- Closes the underside of a vision sensor and holds its removable lens cap. Datum: outer face z = 0, middle of the housing, z towards the housing.
- Housing: 68 x 50, with a step of 64.8 x 46.8, 1 mm high, whose end lies at z = 17.5. Its opening is 60 x 42 with cut corners. M2.5 threads at (±30, ±21), 0.3 N m, for screws 16 long.
- A 1.5 mm sponge gasket, 1.9 mm wide, lies round that opening and wants a third of squeeze.
- Lens cap on the axis x = 2: thread M35 x 1.5; a 37.8 mm shoulder reaches 4.5 mm in, with a 1.5 mm O-ring in a groove of 35.6.
- Inside: the lens, 14 across, reaches down to z = 2; its nut to z = 13.5; screw heads to z = 15.
- A lamp's fins begin at z = -7.
- Hosed down; cap removed at every new site.
- 200 a year.

The cap's thread and its sealing bore have to be true to each other, in a number too small for a mould. The hood is therefore milled from black ABS plate, with both cut in the same set-up.

The bore is 38 mm and 4.5 mm deep, so the O-ring is squeezed by a fifth in a 1.2 mm gap. A 30° lead-in keeps its edge from cutting the ring. The thread behind it is 7.5 mm long, five turns.

A recess of 65 x 47 centres the hood on the step. The gasket's land lies 1 mm deeper than the seat, which sets the squeeze. The rim stays 0.1 mm clear of the housing, so the seat always closes first.

ABS would creep under the screws. Their holes are 3.5 mm, for pressed-in steel sleeves 10 mm long that carry the clamping force. The heads sink 7.5 mm, and the screws reach 6 mm into the housing.

The model, in CadQuery:

```python
"""Sensor hood."""

import math
import cadquery as cq

GASKET_GAP = 1
LEAD_IN = 0.3  # the chamfer round the mouth of the recess that takes the housing's step
SENSOR_X = -2
SENSOR_L, SENSOR_W = 68, 50
SENSOR_WALL, SPIGOT_H, SPIGOT_R, HOOD_LIP, MOUTH_CORNER, MOUTH_R = 4, 1, 3.3, 1.5, 6.5, 3.5
HOOD_H = 18.5
HOOD_FLOOR = 12
HOOD_SCREW_PITCH = (60, 42)
HOOD_SINK_D = 5
HOOD_SINK = 7.5
SLEEVE_HOLE = 3.5
HOOD_LAND, HOOD_SEAM = 2, 0.1  # the hood seats on the spigot, outside its gasket, and its rim stays clear
LENS_CAP_THREAD = 35
SEAL_BORE, SEAL_DEPTH, SEAL_LEAD, SEAL_ANGLE = 38, 4.5, 1, 30  # the cap's shoulder stops on this bore's floor
AXIS_X = -SENSOR_X
OVER = cq.Plane(origin=(0, 0, 0), xDir=(1, 0, 0), normal=(0, 0, -1))


def spigot_plan():
    return (
        cq.Sketch()
        .rect(SENSOR_L - 2 * HOOD_LIP, SENSOR_W - 2 * HOOD_LIP)
        .vertices()
        .fillet(SPIGOT_R)
        .reset()
    )


def mouth_plan(grow=0):
    """The opening of housing and hood; its cut corners leave metal for the hood's screws."""
    return (
        cq.Sketch()
        .rect(SENSOR_L - 2 * (SENSOR_WALL - grow), SENSOR_W - 2 * (SENSOR_WALL - grow))
        .vertices()
        .chamfer(MOUTH_CORNER + grow * (2 - math.sqrt(2)))
        .reset()
        .vertices()
        .fillet(MOUTH_R + grow)
        .reset()
    )


def recess(plan, floor):
    return cq.Workplane("XY", origin=(0, 0, floor)).placeSketch(plan).extrude(HOOD_H)


seat = HOOD_H - SPIGOT_H
hood = (
    cq.Workplane("XY")
    .box(SENSOR_L, SENSOR_W, HOOD_H - HOOD_SEAM, centered=(True, True, False))
    .cut(recess(spigot_plan(), seat))
    .cut(recess(mouth_plan(HOOD_LAND), seat - GASKET_GAP))
    .cut(recess(mouth_plan(), HOOD_FLOOR))
)

# the inner edges of the rim
inside_rim = cq.selectors.BoxSelector(
    (-SENSOR_L / 2 + HOOD_LIP / 2, -SENSOR_W / 2 + HOOD_LIP / 2, seat),
    (SENSOR_L / 2 - HOOD_LIP / 2, SENSOR_W / 2 - HOOD_LIP / 2, HOOD_H + 1),
    boundingbox=True,
)
hood = hood.faces(">Z").edges(inside_rim).chamfer(LEAD_IN)

hood = (
    hood.copyWorkplane(cq.Workplane(OVER))
    .pushPoints([(AXIS_X, 0)])
    .cboreHole(LENS_CAP_THREAD, SEAL_BORE, SEAL_DEPTH)
    .pushPoints([(AXIS_X, 0)])
    .cskHole(
        SEAL_BORE,
        SEAL_BORE + 2 * SEAL_LEAD * math.tan(math.radians(SEAL_ANGLE)),
        2 * SEAL_ANGLE,
        depth=SEAL_LEAD,
    )
    .rarray(*HOOD_SCREW_PITCH, 2, 2)
    .cboreHole(SLEEVE_HOLE, HOOD_SINK_D, HOOD_SINK)
)

result = hood
```
